Two legs carry the beam of a CNC gantry, and this piece joins one leg to the beam and keeps them square. Take the middle of the leg's top as datum, x along the beam, y to the rear: the top measures 76.2 mm in x and 152.4 mm in y, with M8 threads at x ±19.05 and y ±19.05 and ±57.15. The beam is 76.2 mm deep and lies over the front half, front faces flush; T-slots for M8 nuts, with 8.2 mm mouths, run along its flat underside at y −57.15 and −19.05. The joint sees 890 N in any horizontal direction and 120 N m about either horizontal axis, the beam is fitted after the leg and this piece are together, and 120 are needed a year.

The piece has to be screwed down to the leg and up to the beam, with neither set of heads in the way. I mill it from 10 mm 6061-T6 plate, 112 × 152.4 mm.

Eight 9 mm holes over the leg's threads have counterbores 5 mm deep, so low M8 button heads stay under the face on which the beam lies. The plate stands out beyond the leg on both sides. There four M8 screws come up from below at x ±47.5, which leaves 2.9 mm between a 13 mm head and the leg, enough for a bit socket. In the worst case two of them hold 120 N m on a 57 mm lever: 1.05 kN each.

Two reamed holes at x ±35 take 8 mm dowels that stand up into the beam's front slot. Being 70 mm apart in an 8.2 mm mouth, they square the leg before the screws are tightened.

CAD program (build123d, mm):

```python
"""Leg plate."""

from build123d import *

CLEAR = {3: 3.4, 4: 4.5, 5: 5.5, 6: 6.6, 8: 9}
COUNTERBORE = {3: 6, 4: 8, 5: 9, 6: 11, 8: 15}
LEAD_IN = 0.5
PRESS = -0.02
BEAM_PITCH = 38.1
BEAM_H = 4 * BEAM_PITCH
LEG_D = BEAM_H
LEG_PLATE_W, LEG_PLATE_T, LEG_PLATE_R = 112, 10, 2
LEG_PLATE_SINK = 5
LEG_BOLT_X, LEG_PIN_X = 47.5, 35  # a bit socket passes the leg to the bolts
LEG_PIN = 8
SLOT_Y = [BEAM_PITCH / 2, BEAM_PITCH * 1.5]


def pair(dx, y, x=0):
    """Two places dx to either side of x."""
    return [(x - dx, y), (x + dx, y)]


CORES = [(i * BEAM_PITCH / 2, (k - 1.5) * BEAM_PITCH) for i in (-1, 1) for k in range(4)]
LEG_BOLTS = [p for y in SLOT_Y for p in pair(LEG_BOLT_X, y - LEG_D / 2)]
LEG_PINS = pair(LEG_PIN_X, SLOT_Y[0] - LEG_D / 2)


def turned(*points):
    """A solid of revolution about z through (radius, z) points."""
    with BuildPart() as solid:
        with BuildSketch(Plane.XZ):
            with BuildLine():
                Polyline(*points, close=True)
            make_face()
        revolve(axis=Axis.Z)
    return solid.part


def through_seat(d, length):
    """The room of a bored or reamed seat from z = 0 up, with a lead-in at both ends."""
    r = d / 2
    return turned((0, 0), (r + LEAD_IN, 0), (r, LEAD_IN), (r, length - LEAD_IN), (r + LEAD_IN, length), (0, length))


with BuildPart() as plate:
    with BuildSketch():
        RectangleRounded(LEG_PLATE_W, LEG_D, LEG_PLATE_R)
    extrude(amount=LEG_PLATE_T)
    with Locations(Plane.XY.offset(LEG_PLATE_T)):
        with Locations(*CORES):
            CounterBoreHole(CLEAR[8] / 2, COUNTERBORE[8] / 2, LEG_PLATE_SINK)
        with Locations(*LEG_BOLTS):
            Hole(CLEAR[8] / 2)
    with Locations(*LEG_PINS):
        add(through_seat(LEG_PIN + PRESS, LEG_PLATE_T), mode=Mode.SUBTRACT)

result = plate.part
```
